- Turns a servo's rotation into the push and pull of a helicopter's tail rod. Datum: the top of the servo's spline, z up.
- Spline: Futaba pattern, 25 teeth, 5.9 mm across at its foot, 4.0 mm tall, each side leaning in by 0.01 mm per mm. The horn must sit on it without play.
- Screw: 2.6 × 8 mm, head 5.2 × 1.6 mm, into a pilot 8 mm deep.
- The case's top is at z −3.9.
- Rod fitting needs a 1.6 mm hole, 7 to 9 mm from the axis, with some choice of position.
- Peak 0.196 N m, or 26 N at 7.5 mm.
- Room: 24 mm across, up to z 4 with the screw.
- Outdoor use, −10 to 45 °C.
- One goes with each of 50,000 servos a year.

A round disc lets the pilot pick a hole on any side, so the rod can be set square without trimming the horn. PA6 is tough enough for a knock on the rod and moulds the fine socket in one shot.

The disc is 21 mm across and 2.2 mm thick. It has four rows of three holes, the middle ones 7.5 mm from the axis and the outer ones 8.3 mm. At peak a hole's edge bears 26 / (1.6 × 2.2) = 7.4 MPa.

The socket follows the spline's taper and is 0.025 mm a side smaller, so pushing it on takes out the play. It is 3.2 mm deep, which keeps the hub 0.7 mm above the case. The screw's head sits in a well 0.8 mm deep, over 0.8 mm of floor. The screw then enters the spline by 7.2 mm and does not bottom in the pilot.

The hub is 8.8 mm across with a fillet under the disc. It is fed at the hub's end, out of sight.

CAD program (CadQuery, mm):

```python
"""Horn, z up from the hub's lower end; the brief's datum, the top of the spline, lies at z = 3.2.

SPLINE_Z and SPLINE_TOP are heights over the servo's base; only their difference is used here.
"""

import math
import cadquery as cq

ROOT_R = 0.3
SPLINE_TEETH, SPLINE_D, SPLINE_ROOT_D, SPLINE_Z, SPLINE_TOP = 25, 5.9, 5.3, 28.5, 32.5
SPLINE_TAPER = 0.01
HORN_D, HORN_T, HORN_H, HORN_HUB_D, HORN_SOCKET_H = 21.0, 2.2, 4.8, 8.8, 3.2
HORN_GRIP = 0.025  # a side: the socket follows the spline's taper, and is a push fit on it
HORN_HOLE_D, HORN_HOLE_R, HORN_HOLE_PITCH = 1.6, 7.5, 3.5
HORN_WELL_D, HORN_WELL_DEPTH, HORN_BORE_D = 6.2, 0.8, 2.8
HORN_MOAT, HORN_MOAT_DEPTH, HORN_RIBS, HORN_RIB_T, HORN_TICK = (3.6, 4.6), 0.7, 8, 0.4, (0.8, 0.25, 0.1)


def polar(r, angle):
    return (r * math.cos(math.radians(angle)), r * math.sin(math.radians(angle)))


def serration(play, z):
    """The Futaba 25T spline, grown by play."""
    step, tip, root = 360 / SPLINE_TEETH, SPLINE_D / 2 + play, SPLINE_ROOT_D / 2 + play
    tooth = ((root, -0.42), (tip, -0.1), (tip, 0.1), (root, 0.42))
    points = [(*polar(r, (k + part) * step), z) for k in range(SPLINE_TEETH) for r, part in tooth]
    return cq.Wire.makePolygon([cq.Vector(*point) for point in points], close=True)


disc_z = HORN_H - HORN_T
neck = cq.selectors.BoxSelector(
    (-HORN_HUB_D, -HORN_HUB_D, disc_z - 0.1), (HORN_HUB_D, HORN_HUB_D, disc_z + 0.1), boundingbox=True
)
body = (
    cq.Workplane("XZ")
    .polyline([(0, 0), (HORN_HUB_D / 2, 0), (HORN_HUB_D / 2 + 0.1, disc_z), (HORN_D / 2, disc_z), (HORN_D / 2 - 0.05, HORN_H), (0, HORN_H)])
    .close()
    .revolve(360, (0, 0, 0), (0, 1, 0))
    .faces(">Z").edges().fillet(0.15)
    .edges(neck).fillet(2 * ROOT_R)
)

# Futaba 25T socket, and the well for the screw's head
floor = -SPLINE_TAPER * (SPLINE_TOP - SPLINE_Z) - HORN_GRIP
socket = cq.Solid.makeLoft([serration(floor + SPLINE_TAPER * HORN_SOCKET_H, 0), serration(floor, HORN_SOCKET_H)], True)
lead_in = cq.Solid.makeCone(SPLINE_D / 2 + 0.15, SPLINE_D / 2 - 0.35, 0.5)
body = (
    body.cut(cq.Workplane(obj=socket))
    .cut(cq.Workplane(obj=lead_in))
    .faces(">Z").workplane(origin=(0, 0, HORN_H))
    .cboreHole(HORN_BORE_D, HORN_WELL_D, HORN_WELL_DEPTH)
)

# Pockets between eight ribs, index ticks, and four rows of three holes
ribs = (
    cq.Workplane("XY", origin=(0, 0, HORN_H))
    .polarArray(HORN_MOAT[0], 0, 360, HORN_RIBS)
    .rect(HORN_MOAT[1], HORN_RIB_T)
    .extrude(-HORN_MOAT_DEPTH)
)
pockets = (
    cq.Workplane("XY", origin=(0, 0, HORN_H))
    .circle(HORN_MOAT[1])
    .circle(HORN_MOAT[0])
    .extrude(-HORN_MOAT_DEPTH)
    .cut(ribs)
)
ticks = (
    cq.Workplane("XY", origin=(0, 0, HORN_H))
    .polarArray(HORN_MOAT[1] + HORN_TICK[0], 0, 360, 4)
    .rect(HORN_TICK[0], HORN_TICK[1])
    .extrude(-HORN_TICK[2])
)
holes = [
    point
    for t in (-HORN_HOLE_PITCH, 0, HORN_HOLE_PITCH)
    for point in ((HORN_HOLE_R, t), (t, HORN_HOLE_R), (-HORN_HOLE_R, t), (t, -HORN_HOLE_R))
]

result = (
    body.cut(pockets)
    .cut(ticks)
    .faces(">Z").workplane(origin=(0, 0, HORN_H))
    .pushPoints(holes)
    .hole(HORN_HOLE_D)
)
```
